Gear forces try to pull a wrist's roll shaft out of its hub toward the tool. This part holds it back at the rear bearing.

- The shaft's rear end lies flush with the bearing's outer face. It offers a 6 mm centre bore, a slot 4 mm wide and 5 mm long with its middle 8 mm off the axis (2.4 mm deep, pointing at the axis), and four M3 pilots, 8 mm deep, on a 15 mm circle, with the slot midway between two of them.
- The bearing's inner ring spans 25 to 28.8 mm. The outer ring and shield must stay free.
- Pull: about 28 N, from the gear teeth and a 0.5 kg tool.
- A fixed stop stands 10 mm behind the shaft's end. The hub swings past it about an axis square to the shaft, 24 mm ahead of that end, and the shaft turns in the hub; screw heads must clear it too.
- Output: 50 a year.

A flat disc is enough for 28 N. At 28.6 mm across it overlaps the inner ring by 1.8 mm all round and stays off the shield. It is 2 mm thick. With 3 mm screw heads on top it reaches 5 mm behind the shaft, half of the room to the stop. In the swing the heads' outer edges come closest: 29 mm behind the swing axis and 10.25 mm off the shaft's, they pass at √(29² + 10.25²) = 30.8 mm, which is 3.2 mm short of the stop at 34 mm.

Four M3 x 8 screws put 6 mm of thread into the shaft's pilots. A 5.8 mm spigot centres the disc in the bore, so that its edge cannot creep outward over the shield. A 3.8 mm peg in the slot lines up the screw holes; the slot's extra length absorbs any error in the peg's distance from the axis.

I print it solid in PETG, with the disc on the bed and the spigot and peg pointing up, so it needs no support.

The model, in build123d:

```python
"""Small bevel backplate."""

import math
from build123d import *

M3_CLEAR = 3.4
LEAD = 0.5  # lead-in on seats, journals and spigots
PUSH = 0.2  # play of a spigot, taken off the spigot
DOWEL_D = 4
SPIGOT_H = 2
ROLL_SHOULDER_D = 28.6
SHAFT_BORE, SHAFT_CIRCLE = 6, 15
END_PLATE_T = 2
END_PLATE_PEG_X = 8


def half_section(*points):
    """A face in the XZ plane through (radius, z), to be revolved."""
    with BuildSketch(Plane.XZ) as section:
        Polygon(*points, align=None)
    return section.sketch


def spigot_section(d, z0, z1, lead=LEAD):
    """Half section of a spigot or journal whose free end is z1, with its lead-in."""
    way = math.copysign(lead, z1 - z0)
    return half_section((0, z0), (d / 2, z0), (d / 2, z1 - way), (d / 2 - lead, z1), (0, z1))


def turned(section):
    with BuildPart() as solid:
        revolve(section, Axis.Z)
    return solid.part


with BuildPart() as plate:
    revolve(spigot_section(ROLL_SHOULDER_D, 0, -END_PLATE_T), Axis.Z)
    revolve(spigot_section(SHAFT_BORE - PUSH, 0, SPIGOT_H), Axis.Z)
    with Locations((END_PLATE_PEG_X, 0)):
        add(turned(spigot_section(DOWEL_D - PUSH, 0, SPIGOT_H)))
    Hole(M3_CLEAR / 2)
    with PolarLocations(SHAFT_CIRCLE / 2, 4, 45):
        Hole(M3_CLEAR / 2)

result = plate.part
```
